The right rear arm of a folding drone is open underneath. We need the part that closes it over three motor leads and on which that corner lands. From the hinge axis along the arm (x) and from its top face (z), the arm is 10.2 mm wide with 1.1 mm walls and its edge at z -6.5, and ends in a cup 21.5 mm across at x 82. It takes a 1.7 x 6 mm thread-forming screw from above at x 47.6, over a 3.9 mm socket that reaches up to z -1.6, and one from below at x 69.4, into a boss that ends at z -8.4. Within 20 mm of the hinge nothing may hang below the arm. The ground is at z -27, and a hard landing pushes up with 5 N. Quantity: 100,000 a year.

The arm's edge is higher than the end of its boss, so the cover has to be a tray and not a plate. It is 3 mm deep with 1.1 mm walls, which brings its floor to the boss and adds room for the leads. Towards the hinge its underside slopes up and ends at x 20.7.

Only 17.5 mm remain to the ground. A flat frame across the arm is enough there: 3 mm thick at the top and 2.5 mm at the sole, which is 12 mm wide. The window takes out over half of the frame's area, and with it plastic and mass. It opens along the arm, so the mould needs a side action for it.

The upper screw bites into a 3.7 mm boss that stands in the arm's socket. Four lugs reach 1.2 mm past the seam and keep the tray in line with the arm. ABS, injection moulded, gives tray, foot, boss and lugs in one shot.

CAD program (build123d, mm):

```python
"""Rear cover right."""

import functools
import math
from build123d import *

WALL = 1.1
RIB_DRAFT = math.tan(math.radians(0.6))
PILOT = 1.35
SCREW_HOLE = 1.9
BOSS_D = 3.8
FRONT_LENGTH = 90
REAR_TOP = 27
REAR_LENGTH = 82
ARM_WIDTH = 10.2
ARM_DEPTH = 9.5
ROOT_DEPTH = 6.5
CUP_D = 21.5
ARM_STEP = (20, 25)  # the cover deepens the arm between these distances from the hinge
REAR_SEAM = ROOT_DEPTH
ARM_SCREW, CUP_SCREW = 34.4, 12.6  # screws, back from the rotor
LEG_SCREW = (6, -5.6)
SCREW_SEAT = 1.6
FOOT_X, FOOT_BAR, FOOT_TOP, FOOT_SOLE = -2.6, 3, (-9.3, 8.6), (-8.6, 3.4)  # the rear foot's frame


def shrunk(corners, by):
    """An anticlockwise outline of (x, y, radius) corners, moved inward."""
    out = []
    for before, (x, y, r), after in zip([corners[-1], *corners], corners, [*corners[1:], corners[0]]):
        a = Vector(x - before[0], y - before[1]).normalized()
        b = Vector(after[0] - x, after[1] - y).normalized()
        reach = by / (1 + a.dot(b))
        out.append((x - (a.Y + b.Y) * reach, y + (a.X + b.X) * reach, r and max(r - math.copysign(1, a.cross(b).Z) * by, 0.2)))
    return out


def contour(points, radii):
    """A closed wire through points in space, its corners rounded."""
    points, turns = [Vector(p) for p in points], []
    for before, here, after, r in zip([points[-1], *points], points, [*points[1:], points[0]], radii):
        a, b = (before - here).normalized(), (after - here).normalized()
        half = math.radians(a.get_angle(b)) / 2
        run = r / math.tan(half)
        turns.append([here + a * run, here + (a + b).normalized() * (r / math.sin(half) - r), here + b * run] if r else [here])
    edges = []
    for turn, following in zip(turns, [*turns[1:], turns[0]]):
        edges += [Edge.make_three_point_arc(*turn)] if len(turn) > 1 else []
        edges.append(Edge.make_line(turn[-1], following[0]))
    return Wire(edges)


def stack(*levels):
    """A solid through level outlines, each given as (corners, z, inset)."""
    wires = []
    for corners, z, by in levels:
        corners = shrunk(corners, by)
        wires.append(contour([(x, y, z) for x, y, _ in corners], [r for *_, r in corners]))
    return Solid.make_loft(wires, ruled=True)


def prism(corners, z0, z1, by=0, slope=0):
    """An outline carried from z0 to z1, narrowing by slope on the way."""
    return stack((corners, z0, by), (corners, z1, by + slope * abs(z1 - z0)))


def oblong(x0, x1, y0, y1, r=0):
    (x0, x1), (y0, y1) = sorted((x0, x1)), sorted((y0, y1))
    return [(x0, y0, r), (x1, y0, r), (x1, y1, r), (x0, y1, r)]


def brick(x0, x1, y0, y1, z0, z1, slope=0, r=0):
    return prism(oblong(x0, x1, y0, y1, r), z0, z1, slope=slope)


def along_x(profile, x0, x1):
    """A profile of (y, z) or (y, z, radius) corners, drawn along x."""
    return Solid.extrude(Face(contour([(x0, *p[:2]) for p in profile], [sum(p[2:]) for p in profile])), (x1 - x0, 0, 0))


def along_y(profile, y0, y1):
    """A profile of (x, z) or (x, z, radius) corners, drawn along y."""
    return Solid.extrude(Face(contour([(p[0], y0, p[1]) for p in profile], [sum(p[2:]) for p in profile])), (0, y1 - y0, 0))


def rod(start, end, d, d_end=None):
    start, end = Vector(start), Vector(end)
    plane, length = Plane(start, z_dir=end - start), (end - start).length
    return Solid.make_cone(d / 2, d_end / 2, length, plane) if d_end not in (None, d) else Solid.make_cylinder(d / 2, length, plane)


def post(at, z0, z1, d, slope=RIB_DRAFT):
    """A round post of diameter d at its tip z1, which widens by its draft toward its root z0."""
    return rod((*at, z0), (*at, z1), d + 2 * slope * abs(z1 - z0), d)


def cup_screws(length):
    """The screws that hold a cover from below."""
    return [(length - CUP_SCREW, 0), *[(length + LEG_SCREW[0], LEG_SCREW[1])] * (length == FRONT_LENGTH)]


def cover_form(length, seam, by=0.0):
    """The tray that closes an arm from below, or a surface so much inside it."""
    top, bottom, half, lean = -seam + by, by - ARM_DEPTH, ARM_WIDTH / 2 - by, 0.06
    start = ARM_STEP[0] + (ARM_STEP[1] - ARM_STEP[0]) * (seam - ROOT_DEPTH) / (ARM_DEPTH - ROOT_DEPTH) + 0.7
    beam = brick(0, length, -half, half, top, bottom, slope=lean).fuse(rod((length, 0, top), (length, 0, bottom), CUP_D - 2 * by, CUP_D - 2 * by - 2 * lean * (top - bottom)))
    if seam > ROOT_DEPTH:
        return beam & brick(start, 150, -20, 20, 1, -20)
    return beam & along_y([(start + by, 1), (start + by, -seam - 1 + by / 2), (ARM_STEP[1] + by / 2, bottom), (ARM_STEP[1] + by / 2, -20), (150, -20), (150, 1)], -20, 20)


def cover_fixings(length, seam):
    """The boss for the arm's top screw, and the lugs that locate the cover in the arm."""
    floor, inner = 0.5 - ARM_DEPTH, ARM_WIDTH / 2 - WALL - 0.1
    lugs = [brick(ARM_STEP[1] + 2, ARM_STEP[1] + 6, side * (inner - 0.95), side * (inner - 0.05), 1.2 - seam, floor, slope=-RIB_DRAFT) for side in (1, -1)]
    lugs += [brick(length - 0.5, length + 0.5, side * (CUP_D / 2 - WALL - 2.4), side * (CUP_D / 2 - WALL - 0.2), 1.2 - seam, floor, slope=-RIB_DRAFT) for side in (1, -1)]
    ties = [brick(ARM_STEP[1] + 2.2, ARM_STEP[1] + 5.8, side * (inner - 0.5), side * (inner + 0.6), -seam, floor) for side in (1, -1)]
    ties += [brick(length - 0.45, length + 0.45, side * (CUP_D / 2 - WALL - 1), side * (CUP_D / 2 - 0.6), -seam, floor) for side in (1, -1)]
    return [post((length - ARM_SCREW, 0), floor, -SCREW_SEAT, BOSS_D - 0.1), *lugs, *ties]


def cover_holes(length):
    return [post((length - ARM_SCREW, 0), 0, WALL - ARM_DEPTH, PILOT, 0), *[post(at, 2 - ARM_DEPTH, -1 - ARM_DEPTH, SCREW_HOLE, 0) for at in cup_screws(length)]]


def foot_window(reach=0.0):
    """The opening in the rear foot's frame."""
    x, top, sole = REAR_LENGTH + FOOT_X, -ARM_DEPTH - 0.4, FOOT_BAR - 0.4 - REAR_TOP
    corners = [(FOOT_SOLE[0] + FOOT_BAR - 0.6, sole, 0.8), (FOOT_SOLE[1] - FOOT_BAR + 1.4, sole, 0.8), (FOOT_TOP[1] - FOOT_BAR, top, 0), (FOOT_TOP[0] + FOOT_BAR - 0.4, top, 0)]
    return along_x(corners, x - FOOT_BAR, x + FOOT_BAR + reach)


@functools.cache
def make_rear_cover_right():
    x = REAR_LENGTH + FOOT_X
    with BuildPart() as cover:
        add(stack((oblong(x - FOOT_BAR / 2, x + FOOT_BAR / 2, *FOOT_TOP, 1), 0.5 - ARM_DEPTH, 0), (oblong(x - 1.25, x + 1.25, *FOOT_SOLE, 1), -REAR_TOP, 0)))
        fillet(cover.faces().sort_by(Axis.Z)[0].edges(), 0.8)
        add(foot_window(), mode=Mode.SUBTRACT)
        add(cover_form(REAR_LENGTH, REAR_SEAM))
        add(cover_form(REAR_LENGTH, REAR_SEAM, WALL), mode=Mode.SUBTRACT)
        add(cover_fixings(REAR_LENGTH, REAR_SEAM))
        add(cover_holes(REAR_LENGTH), mode=Mode.SUBTRACT)
    return cover.part


result = make_rear_cover_right()
```
